A drone's battery is strapped up against the underside of a flat plate. Something must lie between them, to cushion the pack and keep it off the screw heads. Datum: midway between the plate's four screws, front toward -y.

- Plate: 56 mm wide from y = -46, with 7 mm front corners; from y = 44 it tapers to 46 mm at y = 62.
- Screw heads at (±20.5, ±39.5), 5.7 mm across and 1.65 mm high.
- Battery: 41 mm wide, from y = -22 to 58, 280 g. The drone stands on its battery, and a hard landing presses the pack up with 100 N.
- Two 20 mm straps at y = -9 and 24 pass through slots that begin at x = ±19.8.
- It gets soaked, and must stay on the plate when the battery is out.
- 300 a year.

Spread over the pack's 41 x 80 mm, 100 N is about 30 kPa, which firm foam carries without going flat. I cut it from 3 mm sheet, which stands 1.35 mm above the screw heads, and stick it to the plate.

It follows the plate's outline, so it is easily lined up by eye, and ends at y = 61, 3 mm behind the battery. Four 6.5 mm holes let the screw heads sink in. At each strap the edge is notched in to x = 19.8, over a length of 23 mm at the front strap and 27 mm at the rear one, so the webbing runs freely through its slot and does not drag the foam. The rear notches are longer because the screw holes behind them begin at y = 36.25: at 23 mm they would end at y = 35.5, and the 0.75 mm of foam between would be too thin to cut cleanly and would tear. So they run on to y = 39.5 and open into the holes. All of it is a flat shape with through cuts, which a simple knife die cuts in one stroke.

The part in build123d (millimetres):

```python
"""Battery pad."""

from build123d import *

SIDES = (-1, 1)
CORNERS = [(-1, -1), (1, -1), (1, 1), (-1, 1)]  # front left, front right, rear right, rear left
LOWER_POSTS = [(20.5 * i, 39.5 * j) for i, j in CORNERS]
STRAP_W = 20
BATTERY_STRAPS_Y = (-9, 24)
BELLY_W = 56
BELLY_R = 7
BELLY_FRONT = -46
BELLY_REAR = 93.5
STRAP_SLOT_X = 19.8
PAD_T = 3
BATTERY_L = 80
BATTERY_FRONT = -22


def rounded(corners, within=None, outside=None):
    """A polygon through (x, y, corner radius), trimmed to or by other sketches."""
    with BuildSketch() as sketch:
        with BuildLine():
            Polyline([c[:2] for c in corners], close=True)
        make_face()
        if within:
            add(within, mode=Mode.INTERSECT)
        if outside:
            add(outside, mode=Mode.SUBTRACT)
        for x, y, radius in corners:
            if radius:
                fillet(sketch.vertices().sort_by_distance((x, y, 0))[0], radius)
    return sketch.sketch


def both_sides(half):
    """The corners of a right half, followed by their mirror images."""
    return half + [(-x, y, r) for x, y, r in reversed(half)]


def belly_plan():
    return rounded(both_sides([(BELLY_W / 2, BELLY_FRONT, BELLY_R), (BELLY_W / 2, 44, 20), (23, 62, 20), (23, 88, 6), (10, BELLY_REAR, 6)]))


def pad_plan():
    with BuildSketch() as plan:
        add(belly_plan())
        with Locations((0, BATTERY_FRONT + BATTERY_L + 3)):
            Rectangle(BELLY_W, BELLY_REAR, align=(Align.CENTER, Align.MIN), mode=Mode.SUBTRACT)
        with Locations([(i * BELLY_W / 2, y) for i in SIDES for y in BATTERY_STRAPS_Y]):
            RectangleRounded(BELLY_W - 2 * STRAP_SLOT_X, STRAP_W + 3, 1, mode=Mode.SUBTRACT)
        with Locations([(i * BELLY_W / 2, BATTERY_STRAPS_Y[1]) for i in SIDES]):
            # the rear notches run on into the screw holes, as the web between would tear
            Rectangle(BELLY_W - 2 * STRAP_SLOT_X, LOWER_POSTS[2][1] - BATTERY_STRAPS_Y[1], align=(Align.CENTER, Align.MIN), mode=Mode.SUBTRACT)
    return plan.sketch


with BuildPart() as pad:
    extrude(pad_plan(), PAD_T)
    with Locations(*LOWER_POSTS):
        Hole(3.25)  # room for the screw heads

result = pad.part
```
